A laboratory refrigerator has a vertical port through its roof for a customer's own probe, and this plug closes it, either empty or round the probe's 3 mm lead. The probe may be 10 mm across and fixed to its lead, so the plug must go onto the lead from the side. It enters a plastic sleeve whose bore is 12 mm at the top face and widens evenly to 13.6 mm at 85.5 mm below; round the bore lies a flat rim 46 mm across. Below is chamber air at +2 to +14 °C, above is room air at up to 32 °C, and warm air leaking in would bring moisture. People pull the plug out by hand, with about 8 N, from above. Production is 2,000 a year, one for each cabinet.

Closing the same bore with and without a lead calls for a soft material, so the plug is moulded in TPE.

Only two thin ribs press on the bore. They are 12.7 mm across and are squeezed about 0.3 mm a side, while the 11.6 mm shank between them runs free. The groove for the lead cuts through the upper rib, so the lower one alone seals and the upper one only steadies the plug. A shank that filled the bore over its whole 8 mm would be much harder to pull. The 24 mm head rests on the sleeve's rim and sets the depth.

For the lead, a groove runs from the centre out through the edge, so the lead is laid in sideways and the probe never has to pass the plug. It is 3.2 mm wide at the top and narrows to about 2.8 mm, which grips a 3 mm lead. At the bottom it stops at a skin 0.7 mm thick. The skin shuts the empty groove, and a lead must bend it aside. Left whole, the skin would be joined to the plug on three sides, and its free edge, 2.8 mm long, would have to stretch to about 7.7 mm to pass round a 3 mm lead. So it is slit right through along the middle of the groove, from its inner end to the edge, and the lead pushes the two halves apart. The slit is a knife cut made after moulding, which takes out no material; the program draws it 0.05 mm wide. It also crosses the lower rib, the one that seals. How well the slit skin closes, empty and round a lead, is to be tested.

A tab 16 mm wide and 14 mm high gives the fingers a hold.

CAD program (build123d, mm):

```python
"""Port stopper."""

from build123d import *

PORT_D = 12
SHANK, LEAD_D = 11.6, 3  # diameters of the plug's shank and of the probe's lead
CUT = Mode.SUBTRACT


def turned(*profile):
    with BuildPart() as p:
        with BuildSketch(Plane.XZ):
            Polygon(*profile, align=None)
        revolve(axis=Axis.Z)
    return p.part


def plug_body(*inside):
    r, rib = SHANK / 2, PORT_D / 2 + 0.35  # only two thin ribs are squeezed in the sleeve's bore
    return turned(*inside, (r, -8), (rib, -7.4), (rib, -7), (r, -6), (r, -4.4), (rib, -3.4), (rib, -3), (r, -2), (r, 0),
                  (10, 0), (12, 1.5), (12, 3), (0, 3))


with BuildPart() as p:
    add(plug_body((0, -8)))
    with BuildSketch(Plane.XY.offset(3)), Locations((-6, 0)):  # pull tab
        SlotOverall(16, 3, rotation=90)
    extrude(amount=14, taper=1)
    with BuildSketch(Plane.XY.offset(3)), Locations((7, 0)):
        SlotCenterToCenter(14, LEAD_D + 0.2)
    extrude(amount=-10.3, taper=1, mode=CUT)
    with BuildSketch(Plane.XY.offset(-8)), Locations((2.8, 0)):  # slit in the skin: a knife cut after moulding, drawn 0.05 wide
        Rectangle(8.4, 0.05)
    extrude(amount=1, both=True, mode=CUT)

result = p.part
```
